In a scissor car jack, a cross pin links the arms on one side, and the lead screw draws it inward. Four arm eyes with 28.4 mm bores turn on it. They lie between 15 and 24 mm from its middle on each side, and the pin must not slip out of them. The screw, Tr14 × 3 right-hand, crosses its middle at right angles and pulls with up to 37 kN, while the arms swing through 78°. At full height a stop tube of 20 mm outside diameter meets the pin's inner side. The duty is about 200 greased lifts in ten years, with road dirt around. The price is tight. 100,000 a year.

The cheapest nut is the pin itself, so the thread is cut straight into it. I use tempered 42CrMo4 bar at its stock diameter of 28 mm, parted off at 56 mm, drilled, threaded and phosphated to hold grease.

A flat 10 mm from the axis gives the drill a square start. It faces outward, so the arms press on the round side. Between flat and round side, up to 24 mm of thread remains, or about eight turns. Their flanks bear 37 kN / (8 × 59 mm²) = 78 MPa. That is too much for daily use of steel on steel, but acceptable for 200 greased lifts, and still to be tested.

No clips or washers hold the pin. Once it is in the eyes, three lugs are staked up at each end. They stand 1.2 mm high, begin 24.4 mm from the middle and leave the arms 0.4 mm of play.

The model, in CadQuery:

```python
"""Nut trunnion."""

from math import radians, tan
import cadquery as cq

PLAY = 0.4  # between the outer arm eyes and the lugs
LOWER_Y = 24
TRUNNION_D = 28
TRUNNION_L = 56
TRUNNION_FLAT = 10
TRUNNION_CHAMFER = 0.8
STAKE_W, STAKE_L, STAKE_H = 4, 1.5, 1.2
LEAD = 3
NUT_MINOR = 11
NUT_MAJOR = 14.5
FLANK = 15
GROOVE_TIP = 1


def thread_grooves(root, crest, first, last):
    """The turns of a trapezoidal groove that narrows from the radius `crest` to the radius `root`."""
    mouth = GROOVE_TIP / 2 + abs(crest - root) * tan(radians(FLANK))
    section = [(root, -GROOVE_TIP / 2), (crest, -mouth), (crest, mouth), (root, GROOVE_TIP / 2)]
    helix = cq.Wire.makeHelix(LEAD, LEAD, root)
    turn = cq.Workplane("XZ").polyline(section).close().sweep(helix, isFrenet=True).val()
    return cq.Workplane().newObject(
        [turn.moved(cq.Location((0, 0, k * LEAD))) for k in range(first // LEAD - 1, last // LEAD + 1)]
    )


def trunnion(bore, staked):
    r, seat = TRUNNION_D / 2, LOWER_Y + PLAY
    notch = TRUNNION_L / 2 - seat - STAKE_L
    pin = (
        cq.Workplane("XZ")
        .circle(r)
        .extrude(TRUNNION_L / 2, both=True)
        .edges("%CIRCLE")
        .chamfer(TRUNNION_CHAMFER)
    )
    above_flat = cq.Workplane(origin=(0, 0, TRUNNION_FLAT)).box(
        2 * TRUNNION_D, 2 * TRUNNION_L, TRUNNION_D, centered=(True, True, False)
    )
    pin = pin.cut(above_flat).cut(cq.Workplane().circle(bore / 2).extrude(TRUNNION_D, both=True))
    if staked:  # three lugs are raised at each end, outside the lower arm's eyes
        lug_y = seat + STAKE_L / 2
        notch_y = (TRUNNION_L - notch) / 2
        top = cq.Workplane(origin=(0, 0, r))
        lugs = top.pushPoints([(0, lug_y), (0, -lug_y)]).box(STAKE_W, STAKE_L, 2 * STAKE_H)
        notches = top.pushPoints([(0, notch_y), (0, -notch_y)]).box(
            STAKE_W, notch, 2 * STAKE_H * STAKE_L / notch
        )
        for angle in (90, 180, 270):
            pin = pin.union(lugs.rotate((0, 0, 0), (0, 1, 0), angle))
            pin = pin.cut(notches.rotate((0, 0, 0), (0, 1, 0), angle))
    return pin


staked = True

nut = trunnion(NUT_MINOR, staked).cut(
    thread_grooves(NUT_MAJOR / 2, NUT_MINOR / 2 - 0.2, -TRUNNION_D // 2, TRUNNION_FLAT)
)

result = nut
```
